An optical encoder needs a fixed base that holds its circuit board and its lamp in line with a spinning glass disc. Heights start at the bracket face it sits on; angles are seen from the rear.

- Bracket: recess 48.5 mm across; 2 mm clocking hole at 19 mm radius, 180°; three M2.5 threads on a 40 mm circle from 0°.
- Board: 47 mm across, 1.2 mm thick, underside at 8.2 mm; holes over the threads, and two 2 mm locating holes on a 42 mm circle at 30° and 210°.
- Hub: 11 mm across from 0.5 mm up, with a 17 mm rim whose underside is at 3.5 mm. The 30 mm disc above spans 4.3 to 5.3 mm. If the hub drops, its rim must land before the disc meets the lamp.
- Lamp: 4.4 mm square, 2.7 mm high with its lens, at 12 mm radius, 300°. Two 0.5 mm leads, 2.54 mm apart, rise to the board at 20 mm radius.

It reaches about 90 °C. Yearly quantity: 20,000.

Posts, pegs and a lamp seat on one plate make a moulding, and glass-filled PBT keeps its shape at 90 °C.

The plate is 1.5 mm thick and 48.4 mm across, an easy fit in the recess, with a peg for the clocking hole. Three posts rise to 8.2 mm under the board. They are hollow, so the same screws clamp board and base to the bracket. Two slimmer pillars end in 1.96 mm pegs that locate the board closely, because its sensor must line up with the lamp.

The lamp sits in a cup with its floor at 1 mm, so its lens ends at 3.7 mm, 0.6 mm under the disc. A collar round the hub rises to 3.1 mm, 0.4 mm under the hub's rim, and so stops a dropped hub before the glass touches. A slotted guide keeps the two leads under their holes while the board goes on.

A flat 0.6 mm deep in the rim keeps the gate's stub clear of the recess's wall.

The model, in CadQuery:

```python
"""Encoder base. Moulded plate with the board's posts and pegs, the LED's cup and lead guide, and a flat for the gate; z = 0 lies on the rear bracket."""

from math import cos, radians, sin, sqrt, tan
import cadquery as cq

FRONT_L = 9.5
FRAME_L = 26
REAR_L = 7
REAR_AT = FRONT_L + FRAME_L
COVER_AT = REAR_AT + REAR_L
LEAD_IN = 0.3
M2_5, M3 = 2.5, 3
CLEARANCE = {M2_5: 2.9, M3: 3.4}
BASE_SEAT_D = 48.5
POST_PCD = 40
PEG_R, PEG_ANGLE, PEG_HOLE, PEG_L = 19, 180, 2, 1.5  # clocks the encoder base
MOULD_DRAFT = 0.6
GATE_FLAT = 0.6  # sinks the gate's vestige into the plate's rim
GLUE_PLAY = 0.04
BASE_PLAY, BASE_T, BASE_BORE, POST_D = 0.1, 1.5, 12, 5.4
BASE_COLLAR_D, BASE_COLLAR_H = 14.6, 3.1
PILLAR_PCD, PILLAR_ANGLE, PILLAR_D, BOARD_PEG_HOLE = 42, 30, 3.2, 2  # two pegs locate the board and its read head
TRACK_R, TRACK_ANGLE = 12, 300  # where the light passes the disc
LED_BODY = (4.4, 4.4, 1.5)
LED_SEAT = 1
LED_LEAD_D = 0.5
LED_PAD_R = 20
CUP_W, CUP_H, LEAD_SLOT = 6.6, 2.4, 3.2
GUIDE, GUIDE_GAP = (2.4, 5.2), 1  # holds the LED's leads under their holes, to this far from the board
BOARD_T = 1.2
BOARD_AT = 50.7
PLASTIC_R = 0.4


def polar(r, angle):
    return r * cos(radians(angle)), r * sin(radians(angle))


def circle_of(pcd, count, start):
    return [polar(pcd / 2, start + k * 360 / count) for k in range(count)]


def spread(height):
    """How far a drafted wall leans out over this height."""
    return height * tan(radians(MOULD_DRAFT))


def on_track(r, z):
    """Workplane at this radius on the LED's ray, with x pointing outward."""
    return cq.Workplane(cq.Plane(origin=(*polar(r, TRACK_ANGLE), z), xDir=(*polar(1, TRACK_ANGLE), 0), normal=(0, 0, 1)))


POSTS = circle_of(POST_PCD, 3, 0)
PEG = polar(PEG_R, PEG_ANGLE)
PILLARS = circle_of(PILLAR_PCD, 2, PILLAR_ANGLE)

rim, post_h, lead_back = (BASE_SEAT_D - BASE_PLAY) / 2, BOARD_AT - COVER_AT, LED_PAD_R + LED_LEAD_D / 2 + BASE_PLAY / 2
flat_x = rim - GATE_FLAT
flat_y = sqrt(rim**2 - flat_x**2)

part = (
    cq.Workplane("XY")
    .moveTo(flat_x, flat_y)
    .threePointArc((-rim, 0), (flat_x, -flat_y))
    .close()
    .extrude(BASE_T)
)
for places, d, height in ((POSTS, POST_D, post_h), (PILLARS, PILLAR_D, post_h), ([(0, 0)], BASE_COLLAR_D, BASE_COLLAR_H)):
    rise = height - BASE_T
    part = part.union(
        cq.Workplane("XY", origin=(0, 0, BASE_T))
        .pushPoints(places)
        .circle(d / 2 + spread(rise))
        .extrude(rise, taper=MOULD_DRAFT)
    )
part = part.cut(cq.Workplane("XY").circle(BASE_BORE / 2).extrude(post_h))
part = part.union(cq.Workplane("XY").pushPoints([PEG]).circle((PEG_HOLE - BASE_PLAY) / 2).extrude(-PEG_L))
part = part.union(
    cq.Workplane("XY", origin=(0, 0, post_h))
    .pushPoints(PILLARS)
    .circle((BOARD_PEG_HOLE - GLUE_PLAY) / 2)
    .extrude(BOARD_T + LEAD_IN)
)
part = part.edges("<Z or >Z").chamfer(LEAD_IN)
part = part.cut(
    cq.Workplane("XY")
    .pushPoints(POSTS)
    .circle(CLEARANCE[M2_5] / 2 + spread(post_h))
    .extrude(post_h, taper=MOULD_DRAFT)
)

# the LED's cup, the guide for its leads, and the slot through both
for r, size, height in ((TRACK_R, (CUP_W, CUP_W), CUP_H), (lead_back + BASE_PLAY, GUIDE, post_h - GUIDE_GAP)):
    rise = height - BASE_T
    lean = spread(rise)
    outline = cq.Sketch().rect(size[0] + 2 * lean, size[1] + 2 * lean).vertices().fillet(PLASTIC_R + lean).reset()
    part = part.union(on_track(r, BASE_T).placeSketch(outline).extrude(rise, taper=MOULD_DRAFT))
part = part.cut(
    on_track(TRACK_R, LED_SEAT)
    .rect(LED_BODY[0] + BASE_PLAY, LED_BODY[1] + BASE_PLAY)
    .extrude(CUP_H, taper=-MOULD_DRAFT)
)
part = part.cut(
    on_track((TRACK_R + lead_back) / 2, BASE_T)
    .rect(lead_back - TRACK_R, LEAD_SLOT)
    .extrude(post_h, taper=-MOULD_DRAFT)
)

result = part
```
